An adjusting knob on a sheet sucker needs a bearing that also takes its thrust. The datum is a flat block face with a round-ended pocket of 14 x 5 mm, 1.8 mm deep. The knob's axis lies 9.5 mm above the face, over the pocket's centre and parallel to its short side. Its journal is 7.95 mm across. Between the knob's grip and its circlip there is 8.7 mm, of which a 13 mm spring washer takes 0.7 mm.

Two M4 x 16 screws with 7 mm heads enter the block 13 mm either side of centre and need 6.5 mm of thread. The knob follows a rod that may sit 0.18 mm too high or low. Thrust is 17 N, with estimated blows of 40 N once a sheet, turning is by hand, and up to 20 mm above the face is free. Make 2,000 a year.

The journal turns directly in the bracket, greased, so the bracket is steel: 11SMnPb30, milled from bar and nickel plated. No separate bush is needed for slow turning by hand.

It is 8 mm thick, which fills the 8.7 mm space less the washer. The bearing hole is 8.2 mm. Its 0.25 mm of play lets the knob move 0.125 mm up or down with the rod; play in the rod's thread has to take the rest of the 0.18 mm.

A tower 15 mm wide and 17 mm high leaves 3.4 mm of steel beside and above the hole. The foot is 35 mm long and 9.5 mm high, so the 16 mm screws enter the block by 6.5 mm. Their heads clear the tower by 2 mm.

A tongue of 13.92 x 4.92 mm squares the bracket to the block, which 4.5 mm screw holes alone wouldn't do. It is 1.5 mm high and stays off the pocket's floor.

The part in CadQuery (millimetres):

```python
"""Bracket. Origin in the middle of its foot's underside, on the block's face; the knob's axis runs along y. The tongue under it locates it on the block, square to that axis."""

import cadquery as cq

EDGE = 0.3
COATED = 0.08  # play of the tongue in the pocket, taken off its length and width; the coats of both take up some of it
BLOCK_EDGE = 0.4
M4_CLEAR = 4.5
BRACKET_W = 35
BRACKET_T = 8
FOOT_H, TOWER_W, TOWER_H = 9.5, 15, 17
BRACKET_SCREW_X = 13
TONGUE_L = 14
TONGUE_W = 5
TONGUE_H = 1.5
BEARING_D = 8.2  # 0.25 over the journal, so that the knob floats and follows the rod up or down by 0.125
SIDES = (-1, 1)


foot = cq.Workplane("XY").box(BRACKET_W, BRACKET_T, FOOT_H, centered=(True, True, False))
tower = cq.Workplane("XY").box(TOWER_W, BRACKET_T, TOWER_H, centered=(True, True, False))
tongue = cq.Workplane("XY").slot2D(TONGUE_L - COATED, TONGUE_W - COATED).extrude(-TONGUE_H)

part = (
    foot.union(tower)
    .faces(">Z").edges().chamfer(BLOCK_EDGE)
    .union(tongue)
    .faces("<Z").edges().chamfer(EDGE)
)

part = (
    part.faces(">Y").workplane(origin=(0, 0, FOOT_H))
    .hole(BEARING_D)
    .faces(">Y").edges("%CIRCLE").chamfer(EDGE)
)

part = (
    part.faces(">Z").workplane(origin=(0, 0, 0))
    .pushPoints([(side * BRACKET_SCREW_X, 0) for side in SIDES])
    .hole(M4_CLEAR)
)

result = part
```
